Under a robot's cast base runs a cable way that needs guarding from below, while any water that gets in must be able to leave; 800 plates are needed a year. Measured from the swing axis with x to the rear, the base offers ten M6 threads facing down, at (-207, ±75), (-93, ±199), (75, ±207), (260, ±114) and (404, ±114) mm. They lie in a recess 6 mm deep, which is 476 mm wide from x = -238 to 190 with front corners of 234 mm radius, then narrows to 260 mm between x = 250 and 430. Nothing may stand below the recess, and the plate carries only stray cable weight.

With no real load, this is a cover, so 1.52 mm DC01 sheet is enough. It is cut by laser in one pass and powder coated against the damp floor. The outline follows the recess 6 mm inside its edge, which leaves room for the cast wall to vary.

Ten 7 mm holes give the M6 screws 1 mm of play, so drilled bosses on a casting still line up. Sheet and a 3.3 mm button head together take 4.8 mm of the 6 mm depth.

Two 10 mm holes on the centre line, at x = -100 and 340, drain the wide front and the narrow rear.

The model, in CadQuery:

```python
"""Bottom plate. Guards the cable way from below, and lets water run out"""

import math
import cadquery as cq


def polar(r, angle, at=(0, 0)):
    return at[0] + r * math.cos(math.radians(angle)), at[1] + r * math.sin(math.radians(angle))


FLOOR_OUTLINE = [(-232, -232, 228), (190, -232, 40), (250, -124, 20), (424, -124, 10), (424, 124, 10), (250, 124, 20), (190, 232, 40), (-232, 232, 228)]
FLOOR_SCREWS = [(x, side * y) for x, y in (polar(220, 160), polar(220, 115), polar(220, 70), (260, 114), (404, 114)) for side in (-1, 1)]
FLOOR_SHEET = 1.52

p = cq.Workplane("XY").polyline([(x, y) for x, y, r in FLOOR_OUTLINE]).close().extrude(FLOOR_SHEET)
for x, y, r in FLOOR_OUTLINE:
    p = p.edges("|Z").edges(cq.selectors.NearestToPointSelector((x, y, FLOOR_SHEET / 2))).fillet(r)

result = (
    p.faces(">Z")
    .workplane(origin=(0, 0, FLOOR_SHEET))
    .pushPoints(FLOOR_SCREWS)
    .hole(2 * 3.5)
    .pushPoints([(-100, 0), (340, 0)])
    .hole(2 * 5)
)
```
